Design the coloured shin cover for a toy robot's legs, six per robot and 1.2 million a year. It should look like a stout armoured boot. An inner leg underneath carries all walking loads.

Coordinates on the inner leg: y up the leg, z outward.

- Fixing: a socket 4.85 mm in diameter and 1 mm deep, its mouth at y = 3, z = 9.4. A 2.3 × 8 mm tapping screw comes through it from behind, its head seated at z = 7.0.
- Two cheeks, 8.4 mm apart inside and about 13.5 mm across outside, stand from y = 10 up to the knee, as high as z = 17.4. The knee's pin lies at y = 32.8, z = 14.5.
- From the knee a link 8 mm wide runs inward, sloping 8 to 34° up the leg; it must stay free. So must a second link, which runs inward from a pin at y = 15.2, z = 14.5. Both end between the cheeks in round eyes, 2.9 mm in radius.
- The round foot, 7 mm in radius, is centred at y = −11.1, z = 5.9, and must reach the floor. It is 11.6 mm wide, and is relieved where the cover lies over it, to clear a 2 mm wall by 0.1 mm.

A child may pull the cover with 70 N. It must neither come off nor twist round its screw.

One screw has to hold a long cover against pull and twist. Under the crowned face a 4.7 mm boss enters the inner leg's socket and takes the screw; a rib 8 mm wide, 20 mm further up, drops between the two cheeks and stops the twist. The screw has about 4.8 mm of full thread in the boss, so a straight pull of 70 N is only 70 / (π × 2.3 × 4.8) = 2 MPa of shear. A pull at the upper end, y = 42, pries the cover over the foot at about y = −14, and puts 70 × 56 / 17 = 231 N on the screw, or 6.7 MPa. ABS bears some 20 MPa in shear, so the thread holds. The prying also bends the boss, which this sum doesn't cover: the first mouldings must be pulled at that end.

A pull at the lower end is worse, and there the cover as drawn misses its need. The crowned face lies well clear of the cheeks, so nothing but the boss keeps the cover from tipping. At y = −13 the pull bends it with 70 × 16 = 1120 N·mm. Just beyond the screw's tip the boss has a section modulus of 11 mm³, which makes 102 MPa, and ABS bears some 65 in bending. The rib must get a shoulder on each side, over the cheeks, that ends at z = 17.5, 0.1 mm above them. The cover then pries over the cheeks, and the screw takes 70 × 37 / 21 = 123 N, less than at the upper end. The first mouldings must be pulled at this end too.

It is an ABS moulding with 2 mm walls, up to 26 mm wide and some 25 mm deep. The flanks lean 4°, so it leaves a plain two-part mould easily.

The upper end wall is cut away below about z = 11, where the link swings. The lower end is cut off short, so the foot stands out and the cover never touches the floor.

The armour is in the surface: a raised shield rim and two chevrons, 0.7 mm proud, and an ankle groove 0.7 mm deep. The long edges are rounded to 1.5 mm for small hands.

The part in FreeCAD (millimetres):

```python
"""Leg shell. The blue shin, with the raised rim of its shield, the ankle groove and two chevrons."""

import math
import FreeCAD as App
import Part
from FreeCAD import Vector

SHELL = 2  # wall of head, torso and legs
RIB = 1.2
PILOT = 1.85
BOSS_D = 4.7
SPIGOT = 1
LEG_CROWN = [(-19, 8.5), (-15.5, 13.2), (-9.5, 17.4), (0, 21), (10, 23.6), (20, 24.8), (30, 24.2), (37.5, 21), (41.3, 16), (43, 10), (43.4, 3)]
LEG_SIDE = [(-19, 7.8), (-8, 9.6), (4, 11.2), (18, 12.5), (32, 13), (45, 12.6)]  # y, half width at the open edge
LEG_SIDE_DRAFT, LEG_CROWN_DROP, LEG_EDGE_R = 4, 4.8, 1.5
LEG_TOP = [(34.5, -1), (37.2, 2.5), (37.6, 10.8), (46, 11.3)]  # y, z of the notch for the upper link
LEG_END = [(-13, -1), (-15.6, 14)]
SHIELD = [(7.2, 31), (6.6, 20), (1.6, 9.5)]  # x, y of its half
SHIELD_RIM, RELIEF, ANKLE_GROOVE, CHEVRON_W, CHEVRON_YS = 1.9, 0.7, 1.5, 11, (-8, -12.5)
LEG_PIN_Z = 14.5
LOWER_PIN_Y = 15.2
LEG_SCREW_Y = 3
LEG_SEAT_Z = 9.4
EYE_W = 8
EYE_PLAY = 0.1


def slope(degrees):
    return math.tan(math.radians(degrees))


def both_sides(half):
    """A closed outline from its half on +x."""
    return half + [(-x, y) for x, y in half[::-1] if x]


def grown(points, by):
    """A polygon with each side moved outward."""
    sides = list(zip(points, points[1:] + points[:1]))
    way = math.copysign(1, sum(a[0] * b[1] - b[0] * a[1] for a, b in sides))
    normals = [Vector(b[1] - a[1], a[0] - b[0], 0).normalize() * way for a, b in sides]
    moves = [(m + n) * (by / (1 + m.dot(n))) for m, n in zip(normals[-1:] + normals, normals)]
    return [(x + move.x, y + move.y) for (x, y), move in zip(points, moves)]


def polygon_face(corners):
    return Part.Face(Part.makePolygon([*corners, corners[0]]))


def prism(points, root, tip, draft=0.6):
    """A polygon at height tip, which grows by its draft toward root."""
    low = [Vector(x, y, root) for x, y in grown(points, abs(tip - root) * slope(draft))]
    high = [Vector(x, y, tip) for x, y in points]
    walls = [[low[k - 1], low[k], high[k], high[k - 1]] for k in range(len(points))]
    return Part.Solid(Part.Shell([polygon_face(corners) for corners in (low, high, *walls)]))


def slab(x0, x1, y0, y1, root, tip, draft=0.6):
    """A rib, pad or pocket: a rectangle at height tip, which grows by its draft toward root."""
    return prism([(x0, y0), (x1, y0), (x1, y1), (x0, y1)], root, tip, draft)


def peg(d, root, tip, at=(0, 0), draft=0.6):
    """A boss or a cored hole: d across at height tip, and wider by its draft toward root."""
    h = abs(tip - root)
    return Part.makeCone(d / 2 + h * slope(draft), d / 2, h, Vector(*at, root), Vector(0, 0, math.copysign(1, tip - root)))


def pilot(mouth, floor, at=(0, 0)):
    """The tapered hole in which a screw cuts its thread."""
    return peg(PILOT - 2 * abs(floor - mouth) * slope(0.55), mouth, floor, at, 0.55)


def spline(points, **options):
    curve = Part.BSplineCurve()
    curve.interpolate(Points=points, **options)
    return curve.toShape()


def leg_body(inset=0.0):
    """The leg shell's outside, smaller by inset: a crowned face between two drafted flanks."""
    def crown(x, drop):
        points = []
        for k, (y, z) in enumerate(LEG_CROWN):
            (y0, z0), (y1, z1) = LEG_CROWN[max(k - 1, 0)], LEG_CROWN[min(k + 1, len(LEG_CROWN) - 1)]
            points.append(Vector(x, y, z) + Vector(0, z1 - z0, y0 - y1).normalize() * drop)
        low = [Vector(x, points[-1].y + 0.5, -3), Vector(x, points[0].y - 3, -3)]
        top = spline(points, Parameters=[float(k) for k in range(len(points))])
        return Part.Wire([top, *Part.makePolygon([points[-1], *low, points[0]]).Edges])

    def outline(z):
        left, right = ([Vector(side * (half - inset - z * slope(LEG_SIDE_DRAFT)), y, z) for y, half in LEG_SIDE] for side in (1, -1))
        return Part.Wire([spline(left), Part.makeLine(left[-1], right[-1]), spline(right), Part.makeLine(right[0], left[0])])

    edge = LEG_CROWN_DROP + inset * 1.15
    crowned = Part.makeLoft([crown(-14, edge), crown(0, inset), crown(14, edge)], True, False)
    flanks = Part.makeLoft([outline(-1 if inset else 0), outline(27)], True, True)
    return crowned.common(flanks)


CHEEK_IN = EYE_W / 2 + EYE_PLAY


def leg_trims():
    """What is cut from the leg's body at the knee and at the foot."""
    knee = [*LEG_TOP, (LEG_TOP[-1][0], -1)]
    foot = [*LEG_END, (-30, LEG_END[-1][1]), (-30, -1)]
    return [polygon_face([Vector(-15, y, z) for y, z in points]).extrude(Vector(30, 0, 0)) for points in (knee, foot)]


shield = both_sides(SHIELD)
chevrons = [[(0, y - 2.4), (CHEVRON_W / 2 - k, y + 1.4 - k * 0.7), (CHEVRON_W / 2 - k, y + 2.6 - k * 0.7), (0, y - 1.2), (k - CHEVRON_W / 2, y + 2.6 - k * 0.7), (k - CHEVRON_W / 2, y + 1.4 - k * 0.7)]
            for k, y in enumerate(CHEVRON_YS)]
relief = prism(shield, 15, 25).cut(prism(grown(shield, -SHIELD_RIM), 27, 14))
relief = relief.fuse([prism(points, 11, 20) for points in chevrons])
relief = relief.common(leg_body(-RELIEF))

shell = leg_body().cut(leg_trims())
shell = shell.makeFillet(LEG_EDGE_R, [edge for edge in shell.Edges if edge.Length > 45 and edge.CenterOfMass.z > 10])
shell = shell.fuse(relief).removeSplitter()
groove = slab(-15, 15, 0.15 - ANKLE_GROOVE / 2, ANKLE_GROOVE / 2 - 0.15, 28, -1)
shell = shell.cut(groove.cut(leg_body(RELIEF)))
rib = slab(0.1 - CHEEK_IN, CHEEK_IN - 0.1, LOWER_PIN_Y + 8, LOWER_PIN_Y + 8 + RIB, 26, LEG_PIN_Z + 0.5)
boss = peg(BOSS_D, 24, LEG_SEAT_Z - SPIGOT, (0, LEG_SCREW_Y))
shell = shell.cut(leg_body(SHELL).cut([boss, rib]))
shell = shell.cut(pilot(LEG_SEAT_Z - SPIGOT, LEG_SEAT_Z + 9, (0, LEG_SCREW_Y)))

result = shell.removeSplitter()
Part.show(result)
```
